Where two 5 mm foam walls of a tapered cargo box meet, the corner needs joining and protecting from knocks. The walls each lean in 17° and meet at 94.9° along an edge 305 mm long; level trims along the box's top and bottom stop 15.2 mm short of the corner, measured level, and must not be overlapped. Each corner passes on about 7 N of cargo load on landing, the box lives outdoors in sunlight, and 1,200 are wanted a year.

Glue on the foam's 5 mm edge alone would peel, so the corner gets an angle with a broad leg on each wall. Legs of 14 mm measure 14.6 mm along the level edge because of the taper, which just clears the trims at 15.2 mm.

ASA keeps its colour and toughness in sunlight, and 0.5 mm sheet adds little weight. I cut it flat and fold it hot by 85.1°, to a 0.5 mm inner radius, so both legs lie flat on walls that meet at 94.9°. A plain 90° angle would touch only at its edges and stand off at the fold.

The ends are slanted by 4.1 mm across each leg, so they come out level with the top and bottom of the box. The fold is 304 mm long, 1 mm less than the edge, so that it does not stick out at either end. One wall runs out to the corner, and the other butts against its inside, 5 mm short of the corner. Glue area is about 4,000 mm² on the first and 2,700 mm² on the second, plenty for 7 N.

The model, in CadQuery:

```python
"""Corner strip."""

import math
import cadquery as cq

BOX_H = 280
BOX_LEAN = 17
LEAN_SIN, LEAN_COS = math.sin(math.radians(BOX_LEAN)), math.cos(math.radians(BOX_LEAN))
BOX_INSET, WALL_L = BOX_H * LEAN_SIN / LEAN_COS, BOX_H / LEAN_COS
STRIP_W, STRIP_T, STRIP_R = 14, 0.5, 0.5

CORNER_L = math.hypot(WALL_L, BOX_INSET)
STRIP_SKEW = STRIP_W * LEAN_SIN
CORNER_STRIP = (90 - math.degrees(math.asin(LEAN_SIN ** 2)), (0, CORNER_L - 1), *[(STRIP_SKEW, CORNER_L - 1 + STRIP_SKEW)] * 2)


def strip_setback(angle):
    return STRIP_R * math.tan(math.radians(angle / 2))


def edge_strip(angle, fold, flat, folded):
    """The box's edge is the x axis; the flat leg lies under z = 0 toward -y, and the other folds up."""
    back = strip_setback(angle)
    flat_leg = (
        cq.Workplane("XY")
        .polyline([(fold[0], -back), (flat[0], -STRIP_W), (flat[1], -STRIP_W), (fold[1], -back)])
        .close()
        .extrude(-STRIP_T)
    )
    bend = (
        cq.Workplane("XZ", origin=(0, -back, 0))
        .polyline([(fold[0], 0), (fold[1], 0), (fold[1], -STRIP_T), (fold[0], -STRIP_T)])
        .close()
        .revolve(angle, (0, STRIP_R, 0), (1, STRIP_R, 0))
    )
    folded_leg = (
        cq.Workplane("XY")
        .transformed(rotate=(angle, 0, 0))
        .polyline([(fold[0], back), (fold[1], back), (folded[1], STRIP_W), (folded[0], STRIP_W)])
        .close()
        .extrude(-STRIP_T)
    )
    return flat_leg.union(bend).union(folded_leg)


result = edge_strip(*CORNER_STRIP)
```
